Between open tanks and the robot behind them stands a screen that keeps drive dust from the wafers. Two such parts, end to end, cover a bench that is symmetrical about its middle; each reaches 1900 mm from there.

The robot's arm, 50 mm wide, crosses the screen. Above the ledge on which the screen stands, the arm's underside is at 880 mm when it travels and comes down to 410 mm at each station, where the arm also steps 20 mm sideways. Stations lie 200, 600, 1000, 1400 and 1770 mm from the middle. Acid and ammonia fumes are present, and the only load is moving air. The yearly number is 24.

The arm must pass over the screen while travelling, so the top edge is at 870 mm, 10 mm under it. At each station a slot, open at the top, runs down to 400 mm, again 10 mm below the arm's lowest place. Slots are 110 mm wide, which leaves 30 mm on each side of the arm, and still 10 mm at the slot's straight side when it steps sideways. At its lowest place the arm then comes nearest to the 20 mm rounding of the corner: even a sharp-edged arm keeps 20 - √(10² + 10²) = 5.9 mm there, which is enough.

PP resists the fumes and welds to a PP ledge. At 10 mm it stands without a frame, though the last strip, beyond the end slot, is only 75 mm wide and 470 mm tall and is the most flexible.

Because the stations are symmetrical, one shape turned end for end serves both halves, and 24 alike are routed from one program. Rounding of 20 mm in the lower slot corners keeps cracks from starting there.

The model, in build123d:

```python
"""Lane screen. Two of them part the robot's lane from the tanks. The arm travels over them, and comes down in a slot at each station.

x = 0 is the middle of the bench, and z = 0 the floor under it: the ledge lies at z = 870, so heights above the ledge are z - 870.
"""

from build123d import *

def about(middle, size):
    return middle - size / 2, middle + size / 2


def ends(span):
    """A single number is a width about the origin."""
    return tuple(sorted(span)) if isinstance(span, tuple) else about(0, span)


def row(count, pitch, middle=0):
    return [middle + pitch * (k - (count - 1) / 2) for k in range(count)]


LENGTH = 4000
MIDDLE = LENGTH / 2
LOAD_X = 230
STATION = 400
MODULES = row(4, 2 * STATION, MIDDLE)
*BATHS, WASH_X = [x - STATION / 2 for x in MODULES]
*RINSES, DRYER_X = [x + STATION / 2 for x in MODULES]
PLATE = 10
PLENUM_Z = 860
WET_STATIONS = (*BATHS, *RINSES, WASH_X, DRYER_X)
LANE_SCREEN_X, LANE_SCREEN_Z, ARM_SLOT_W, ARM_SLOT_Z = 100, (PLENUM_Z + PLATE, 1740), 110, 1270


def prism(axis, corners, span, mode=Mode.ADD):
    """An outline in the two other coordinates, extruded over a span of the axis. A third number rounds its corner."""
    low, high = ends(span)
    plane = {"x": Plane.YZ.offset(low), "y": Plane.XZ.offset(-high), "z": Plane.XY.offset(low)}[axis]
    with BuildSketch(plane) as outline:
        Polygon(*[corner[:2] for corner in corners], align=None)
        for u, v, r in (corner for corner in corners if any(corner[2:])):
            fillet(outline.vertices().sort_by_distance((u, v, 0))[0], r)
    extrude(outline.sketch, amount=high - low, dir=plane.z_dir, mode=mode)


with BuildPart() as p:
    low, high = LANE_SCREEN_Z
    outline = [(0, high), (0, low), (LANE_SCREEN_X - MIDDLE, low), (LANE_SCREEN_X - MIDDLE, high)]
    for x in sorted(x for x in (LOAD_X, *WET_STATIONS) if x < MIDDLE):
        left, right = about(x - MIDDLE, ARM_SLOT_W)
        outline += [(left, high), (left, ARM_SLOT_Z, 20), (right, ARM_SLOT_Z, 20), (right, high)]
    prism("y", outline, PLATE)

result = p.part
```
